A camera in a robot's head looks up at marks on the ceiling. It needs a housing on the roof for its ring lamp and window.

The datum is the roof's top face, on the lens axis. The roof is 1.2 mm steel, and its flat runs 34 mm forward and 36 mm back. The camera hangs below it: body 20 mm high, lens barrel 16 mm across and reaching 15.7 mm above the roof. M3 x 30 screws come up through camera and roof on a 24 x 24 mm square.

The lamp is 52 mm across with an 18 mm hole, and 5 mm high over board and LEDs. It gives off 1.5 W, and its lead goes down 22.5 mm behind the axis. The window is 57 mm across and 2 mm thick; it must be shielded from knocks, and lamp light must not glare in the lens. Keep within 40 mm of height. 300 a year.

Everything here is round about the lens, so I turn it from 6061-T6 bar. The metal also spreads the lamp's 1.5 W. Powder coat finishes it.

The floor is 10 mm thick. An M3 x 30 screw has 30 − 20 − 1.2 = 8.8 mm left to enter it, nearly three diameters of thread, and no screw shows outside. An 18 mm hole passes the lens, and a 6 mm hole the lamp's lead.

The lamp lies in a 53 mm bore. At 16 mm a ledge 2.5 mm wide carries the window. The lens barrel ends only 0.3 mm below it, so it blocks lamp light reflected under the window.

Above the ledge the bore is 58 mm and the wall 2 mm. The rim stands 33 mm high, 15 mm above the window, which guards it from knocks yet leaves the lens about 60 degrees each way. The foot widens to 65 mm and still fits the roof's flat.

The model, in FreeCAD:

```python
"""Camera sleeve."""

import FreeCAD as App
import Part
from FreeCAD import Vector

SLEEVE_D = 62
SLEEVE_H = 33
SLEEVE_FOOT_D = 65
SLEEVE_FOOT_H = 9
SLEEVE_BORE = 58
SLEEVE_FLOOR = 10
WINDOW_Z = 16
LAMP_ROOM = 53
LAMP_LEAD = 6
LAMP_LEAD_R = 22.5
CAMERA_HOLES = 24
LENS_HOLE = 18


def corners(a, b, at=(0, 0)):
    return [(at[0] + s * a / 2, at[1] + t * b / 2) for s in (-1, 1) for t in (-1, 1)]


def holes(d, points, depth=60):
    """Round holes through whatever lies within depth of the XY plane."""
    return [Part.makeCylinder(d / 2, 2 * depth, Vector(x, y, -depth)) for x, y in points]


def turned(profile):
    """Revolves a half section of (radius, z) about the Z axis."""
    points = [Vector(r, 0, z) for r, z in profile]
    section = Part.Face(Part.makePolygon(points + points[:1]))
    return section.revolve(Vector(0, 0, 0), Vector(0, 0, 1), 360)


r, foot, seat, c = SLEEVE_D / 2, SLEEVE_FOOT_D / 2, SLEEVE_BORE / 2, 0.5
sleeve = turned([(LENS_HOLE / 2, 0), (foot, 0), (foot, SLEEVE_FOOT_H - 1.5), (r, SLEEVE_FOOT_H), (r, SLEEVE_H - c), (r - c, SLEEVE_H), (seat + c, SLEEVE_H), (seat, SLEEVE_H - c),
                 (seat, WINDOW_Z), (LAMP_ROOM / 2, WINDOW_Z), (LAMP_ROOM / 2, SLEEVE_FLOOR), (LENS_HOLE / 2, SLEEVE_FLOOR)])
sleeve = sleeve.cut(holes(3, corners(CAMERA_HOLES, CAMERA_HOLES)))
sleeve = sleeve.cut(holes(LAMP_LEAD, [(0, LAMP_LEAD_R)]))

result = sleeve
Part.show(result)
```
